This front half of a robot-shaped baby camera's right upper arm closes against a rear half at y = 0 (x outward from the body's middle, y to the back, heights from the table), which brings a 2.2 mm screw at x 44.5, height 92, and two fingers, 3 mm high, that shut the elbow's seats behind the pins. At height 102 the arm turns in a split body wall with a 9.2 mm hole from x 31.6 to 34.1, then 12.1 mm to 35, with a 17.5 mm space and a rubber ring (bore 9, cord 1.5 mm) inside; at x 44.5, y −3.5, height 84.5 it holds a link, 5.6 mm thick, by 3 mm pins that reach 4.4 mm each side of its 4.4 mm hub's middle, each in a 1 mm rubber cord. The link swings 90° forward, then its underside, 1.3 mm off the pins' axis, presses a stop with 65 N; the forearm starts at 79.8; 60,000 a year.

The seats of both joints open at y = 0, so a two-plate mould forms the piece in ABS without slides.

At the shoulder, half of a 9 mm peg ends in a 13 mm flange. It leaves 1.2 mm for the 1.5 mm ring, whose squeeze brakes the arm.

At the elbow, two cheeks 1.5 mm thick stand 6 mm apart, which leaves 0.8 mm each side of the hub for the 1 mm cords. The pins slide into forks in the cheeks, and ramps squeeze the cords on the way in. The rear half's fingers shut the forks; they are needed, for at the stop the pins press toward the open side with about 65 N.

The slot under the elbow ends 1.3 mm ahead of the pivot, and that end stops the link at 90°. The lip there is little more than 1 mm thick and takes the 65 N, so it is the first place to test.

Walls are 1.6 mm. The screw's boss reaches 1.2 mm into the rear half and lines the two up.

The model, in build123d:

```python
"""Right upper arm front. It is drawn as the left one, at positive x, and mirrored at the end: in the result, outward is -x."""

import functools
import math
from bisect import bisect
from itertools import accumulate
from build123d import *

ARM_WALL = 1.6
DRAFT, SKIN_DRAFT, END_DRAFT, SHUT_DRAFT = 0.7, 2, 1, 3  # ribs and bosses; gloss sides; level ends; where the mould's halves meet
WEB_DRAFT = 0.55
PLAY = 0.1  # on each side of a piece that is shut in
SCREW_D = 2.2
PILOT_D, CLEAR_D, BOSS_D, WELL_D, WELL_BOSS_D = 1.7, 2.5, 4.4, 4.8, 7.4
SPIGOT, SCREW_SEAT = 1.2, 2.8  # beyond the parting plane: the boss's end, and the face under the screw's head
RING_CORD = 1.5
SHOULDER_Z, BALL_X, BALL_R = 102, 39, 5.8
PEG_D, PEG_X, PEG_FLANGE_D, PEG_END_X = 9, (31.7, 34.1), 13, 28.9
SQUEEZE, RING_LEAD_IN = 0.8, (0.5, 1.5)  # the O-rings that brake shoulders and elbows keep so much of their cord; the ramps that squeeze them
UPPER_ARM = [(80.3, 39.5, 49.8, 5.2, 2.6, 0), (81.5, 37.7, 51.3, 6.5, 2.6, 0), (84.5, 36.6, 52.1, 7.9, 2.5, 0), (89, 36.3, 52.4, 8.5, 2.4, 0),
             (94, 36.7, 51.3, 8.1, 2.3, 0), (99, 38, 49.2, 6.6, 2.2, 0), (102.5, 40, 46.5, 4.2, 2, 0), (104.2, 41.6, 43.8, 1.5, 2, 0)]
UPPER_ARM_LEVELS = [81.9, 84.5, 89, 94, 98, 101]
FOREARM_X = 47
ARM_X = 44.5
ARM_DISC_Z = 88.5
ARM_DISC_D = 7
UPPER_SCREW_Z = 92
ELBOW_Y, ELBOW_Z, ELBOW_PIN_D, ELBOW_CORD, SADDLE = -3.5, 84.5, 3, 1, 1.5  # concealed pivot
LINK_HUB = 4.4
LINK_HUB_R = 2.4
LINK_TOP = 87.3
CHEEK_GAP = LINK_HUB / 2 + SQUEEZE * ELBOW_CORD  # an O-ring lies in a recess on each side of the link's hub
LINK_STEM = (1.1, 5.1)
LINK_HEEL = 1.3
X, Y, Z = Vector(1, 0, 0), Vector(0, 1, 0), Vector(0, 0, 1)


def tan(angle):
    return math.tan(math.radians(angle))


def block(x, y, z, along="z", draft=0.0):
    """A box between limits. It has these sizes at the first limit of the axis `along`, and widens from there by the draft."""
    k, spans = "xyz".index(along), [x, y, z]
    (u0, u1), (v0, v1) = sorted(spans[(k + 1) % 3]), sorted(spans[(k + 2) % 3])
    ends = []
    for w, g in zip(spans[k], (0, abs(spans[k][1] - spans[k][0]) * tan(draft))):
        corners = [(w, u0 - g, v0 - g), (w, u1 + g, v0 - g), (w, u1 + g, v1 + g), (w, u0 - g, v1 + g)]
        ends.append([tuple(c[(i - k) % 3] for i in range(3)) for c in corners])
    a, b = ends
    return Solid(Shell([Face(Wire.make_polygon(p)) for p in (a, b, *([a[i - 1], a[i], b[i], b[i - 1]] for i in range(4)))])).fix()


def rod(at, way, *stations):
    """A round feature along `way`, revolved through stations of (distance, diameter)."""
    outline = [(0, 0, stations[0][0]), *((d / 2, 0, s) for s, d in stations), (0, 0, stations[-1][0])]
    return Solid.revolve(Face(Wire.make_polygon(outline)), 360, Axis.Z).transform_shape(Plane(at, z_dir=way).reverse_transform)


def half_rod(z, side, *stations):
    """Half of a round feature along x at height z, on one side of the parting plane y = 0."""
    outline = [(stations[0][0], 0, z), *((x, 0, z + d / 2) for x, d in stations), (stations[-1][0], 0, z)]
    return Solid.revolve(Face(Wire.make_polygon(outline)), 180, Axis((0, 0, z), (-side, 0, 0)))


def prism(outline, along, limits):
    """An outline in (y, z), (x, z) or (x, y), extruded along x, y or z between two limits."""
    k = "xyz".index(along)
    return Solid.extrude(Face(Wire.make_polygon([(*p[:k], limits[0], *p[k:]) for p in outline])), (X, Y, Z)[k] * (limits[1] - limits[0]))


def boss(at, way, length, d=BOSS_D, start=0.0):
    """A drafted boss with its end at `at` and its root along `way`."""
    return rod(at, way, (start, d + 2 * start * tan(DRAFT)), (length, d + 2 * length * tan(DRAFT)))


def pilot(at, way, depth, d=PILOT_D):
    """The cored hole of a thread-forming screw, with its lead-in."""
    return rod(at, way, (-0.5, SCREW_D), (0, SCREW_D), (0.4, d + 0.06), (depth, d + 0.06 - 2 * depth * tan(0.55)))


def screw_well(at, way, length):
    """Seen from the parting plane: the socket for the facing boss, the screw's hole, and the well for its head."""
    return rod(at, way, (-0.5, BOSS_D + 0.6), (0, BOSS_D + 0.6), (0.3, BOSS_D + 2 * PLAY), (SPIGOT, BOSS_D + PLAY), (SPIGOT, CLEAR_D),
               (SCREW_SEAT, CLEAR_D), (SCREW_SEAT, WELL_D), (length, WELL_D + 2 * (length - SCREW_SEAT) * tan(DRAFT)))


def spigot(at, way):
    """The end of a boss, which crosses the parting plane into its socket."""
    return rod(at, way, (-0.5, BOSS_D - PLAY), (SPIGOT - 0.3, BOSS_D - PLAY), (SPIGOT, BOSS_D - 0.6))


def graded(rows, step):
    """Rows at even steps, on curves that pass through the given ones and never overshoot them."""
    if len(rows) < 3:
        return list(rows)
    steps = [math.hypot(b[0] - a[0], max(abs(v - u) for u, v in zip(a[1:4], b[1:4]))) for a, b in zip(rows, rows[1:])]
    rates = [[(v - u) / h for u, v in zip(a, b)] for a, b, h in zip(rows, rows[1:], steps)]
    slopes = [rates[0], *([2 * p * q / (p + q) if p * q > 0 else 0 for p, q in zip(a, b)] for a, b in zip(rates, rates[1:])), rates[-1]]
    out, count = [], max(round(sum(steps) / step), 5)
    for i in range(1, count):
        s, k = i * sum(steps) / count, 0
        while s > steps[k]:
            s, k = s - steps[k], k + 1
        t, h = s / steps[k], steps[k]
        out.append(tuple((1 + 2 * t) * (1 - t) ** 2 * a + t * (1 - t) ** 2 * h * p + t * t * (3 - 2 * t) * b + t * t * (t - 1) * h * q
                         for a, b, p, q in zip(rows[k], rows[k + 1], slopes[k], slopes[k + 1])))
    return [rows[0], *out, rows[-1]]


def arch(row, place, count, roof=0.0, past=0.0):
    """The outline of one row. It leans in from the parting plane by the draft; roof slopes an end row."""
    z, u0, u1, depth, n, slope = row
    half, lean = (u1 - u0) / 2, tan(SKIN_DRAFT) * depth
    fine = []
    for k in range(241):
        c, s = math.cos(k * math.pi / 240), math.sin(k * math.pi / 240) ** (2 / n) if 0 < k < 240 else 0
        fine.append(Vector((u0 + u1) / 2 - (half - lean * s) * math.copysign(abs(c) ** (2 / n), c), (depth + past) * s - past))
    run = [0, *accumulate((b - a).length for a, b in zip(fine, fine[1:]))]
    spots = [(bisect(run, s := run[-1] * k / count) - 1, s) for k in range(1, count)]
    flat = [fine[0], *(fine[i] + (fine[i + 1] - fine[i]) * ((s - run[i]) / (run[i + 1] - run[i])) for i, s in spots), fine[-1]]
    pull = (place(u0, 1, z, 0) - place(u0, 0, z, 0)).normalized()

    def spot(p):
        point = place(p.X, p.Y, z, slope)
        return point + Z * (roof * (point - place(p.X, 0, z, slope)).dot(pull))

    ways = [(spot(p + Vector(turn * lean, depth).normalized() * 0.01) - spot(p)) * (turn * 100 * run[-1] / count) for p, turn in ((flat[0], 1), (flat[-1], -1))]
    return Edge.make_spline([spot(p) for p in flat], ways, parameters=list(range(count + 1)), scale=False)


def half_body(zones, place, count=12, step=2.5, past=0.0):
    """The solid on one side of the parting plane, lofted zone by zone; past carries it beyond that plane."""
    zones = [graded(z, step) for z in zones]
    roofs = {zones[0][0]: tan(END_DRAFT), zones[-1][-1]: -tan(END_DRAFT)}
    lines = [[arch(r, place, count, roofs.get(r, 0), past) for r in z] for z in zones]
    faces = [Shell.make_loft([Wire([e]) for e in z], ruled=len(z) == 2).face() for z in lines]
    ends = [lines[0][0], lines[-1][-1]]
    chords = [Edge.make_line(e @ 0, e @ 1) for e in ends]
    pull = (place(0, 1, 0, 0) - place(0, 0, 0, 0)).normalized()
    rim = [e for f in faces for e in f.edges() if abs((e @ 0.5 - ends[0] @ 0).dot(pull)) < 1e-3]
    return Solid(Shell([*faces, *(Face(Wire([e, c])) for e, c in zip(ends, chords)), Face(Wire.combine([*rim, *chords], 1e-3)[0])])).fix()


def inset(zones, wall, levels):
    """Rows at the given levels that lie a wall's thickness inside the skin (outside it, for a negative wall)."""
    rows = [r for z in zones for r in graded(z, 1.0)]

    def at(z):
        k = min(max(bisect([r[0] for r in rows], z) - 1, 0), len(rows) - 2)
        t = min(max((z - rows[k][0]) / (rows[k + 1][0] - rows[k][0] or 1), 0), 1)
        return [a + (b - a) * t for a, b in zip(rows[k], rows[k + 1])]

    low, high = (min, max) if wall > 0 else (max, min)
    out = []
    for z in levels:
        near = [(at(z + wall * math.sin(a)), wall * math.cos(a)) for a in (k * math.pi / 24 for k in range(-11, 12))]
        out.append((z, high(r[1] + w for r, w in near), low(r[2] - w for r, w in near), low(r[3] - w for r, w in near), *at(z)[4:]))
    return out


def nearer(levels, by):
    """The levels of a room whose floor and ceiling are thinner by so much."""
    return [levels[0] - by, *levels[1:-1], levels[-1] + by]


def arm_place(side):
    return lambda x, depth, z, rise: Vector(x, side * depth, z + rise / 100 * (FOREARM_X - x))


def upper_arm_room(side, wall=ARM_WALL):
    r = BALL_R - wall
    with BuildPart() as room:
        add(half_body([inset([UPPER_ARM], wall, nearer(UPPER_ARM_LEVELS, ARM_WALL - wall))], arm_place(side), step=2, past=1))
        add(rod((0, 0, SHOULDER_Z), X, (PEG_END_X - 1, PEG_D - 2 * wall), (PEG_X[1] + 1, PEG_D - 2 * wall), (PEG_X[1] + 2.3, 2 * r), (BALL_X, 2 * r),
                (BALL_X + 0.5 * r, 1.73 * r), (BALL_X + 0.87 * r, r)))
    return room.part


def link_slot(side):
    """The opening under the elbow, whose mouth leans for the mould's shut-off. Its front end stops the fully bent link."""
    width, end = (ARM_X - CHEEK_GAP, ARM_X + CHEEK_GAP), ELBOW_Y - LINK_HEEL if side < 0 else LINK_STEM[1] + 2 * PLAY
    return block(width, (end, -side), (78, UPPER_ARM_LEVELS[0]), "y", SHUT_DRAFT) + block(width, (end, -side), (81, ELBOW_Z - 1))


@functools.cache
def upper_arm_half(side):
    cheeks = [(ARM_X + s * CHEEK_GAP, ARM_X + s * (CHEEK_GAP + SADDLE)) for s in (-1, 1)]
    at, outer, flange = (ARM_X, 0, UPPER_SCREW_Z), UPPER_ARM[3][2], PEG_X[0] - PLAY - SQUEEZE * RING_CORD
    reach, pin_r, (rise, run) = CHEEK_GAP + SADDLE + 0.2, ELBOW_PIN_D / 2 + PLAY, RING_LEAD_IN
    with BuildPart() as room:
        add(upper_arm_room(side))
        ribs = [block(x, (-2 * PLAY, -10) if side < 0 else (-2, 10), (79, UPPER_SCREW_Z - 1), "y", WEB_DRAFT) for x in cheeks]
        if side > 0:  # the straight link's top meets this rib
            ribs += [block((ARM_X - 1.2, ARM_X + 1.2), (2.5, 10), (LINK_TOP + 0.02, UPPER_SCREW_Z - 2), "y", WEB_DRAFT)]
        add([*ribs, boss(at, Y * side, 10, BOSS_D if side < 0 else WELL_BOSS_D, -2)], mode=Mode.SUBTRACT)
    with BuildPart() as shoulder:
        with BuildSketch(Plane.XZ):
            with BuildLine():
                neck = Polyline((BALL_X + BALL_R, 0), (PEG_END_X - 0.1, 0), (PEG_END_X + 0.1, PEG_FLANGE_D / 2), (flange - 0.03, PEG_FLANGE_D / 2), (flange + 0.03, PEG_D / 2),
                                (PEG_X[1] + 0.04, PEG_D / 2), (PEG_X[1] + 0.12, BALL_R), (BALL_X, BALL_R))
                RadiusArc(neck @ 1, neck @ 0, BALL_R)
            make_face()
        revolve(axis=Axis((0, 0, 0), (-side, 0, 0)), revolution_arc=180)
    with BuildPart() as half:
        add(half_body([UPPER_ARM], arm_place(side), step=1.5))
        add(shoulder.part.translate(Z * SHOULDER_Z))
        add(half_rod(ARM_DISC_Z, side, (outer - 1.5, ARM_DISC_D), (outer + 0.1, ARM_DISC_D), (outer + 0.45, ARM_DISC_D - 0.8), (outer + 0.5, ARM_DISC_D - 2.6),
                     (outer + 0.85, ARM_DISC_D - 3.2), (outer + 0.95, 1)))
        add(room.part, mode=Mode.SUBTRACT)
        if side < 0:  # the pins slide into forks, whose ramps squeeze the O-rings
            add(spigot(at, Y))
            ramps = [(CHEEK_GAP - rise, -2 * run), (CHEEK_GAP + rise, 0)]
            holes = [pilot((ARM_X, SPIGOT, UPPER_SCREW_Z), -Y, 7.5), block((ARM_X - reach, ARM_X + reach), (ELBOW_Y, 0), (ELBOW_Z - pin_r, ELBOW_Z + pin_r), "y", SHUT_DRAFT),
                     prism([*((ARM_X + x, y) for x, y in ramps), *((ARM_X - x, y) for x, y in ramps[::-1])], "z", (ELBOW_Z - 2.7, ELBOW_Z + 3)),
                     rod((ARM_X, ELBOW_Y, ELBOW_Z), X, *((s * (CHEEK_GAP - 0.05), 2 * LINK_HUB_R + 0.4) for s in (-1, 1)))]
        else:  # two fingers shut the forks, clear of the O-rings
            add([block((ARM_X + s * (CHEEK_GAP + 0.25), ARM_X + s * (CHEEK_GAP + SADDLE)), (ELBOW_Y + 1, 0.5), (ELBOW_Z - pin_r + PLAY, ELBOW_Z + pin_r - PLAY)) for s in (-1, 1)])
            holes = [screw_well(at, Y, 12)]
        add([*holes, rod((ARM_X, ELBOW_Y, ELBOW_Z), X, (-reach, 2 * pin_r), (reach, 2 * pin_r)), link_slot(side)], mode=Mode.SUBTRACT)
    return half.part


part = upper_arm_half(-1)

with BuildPart() as other:
    add(part.mirror(Plane.YZ))

result = other.part
```
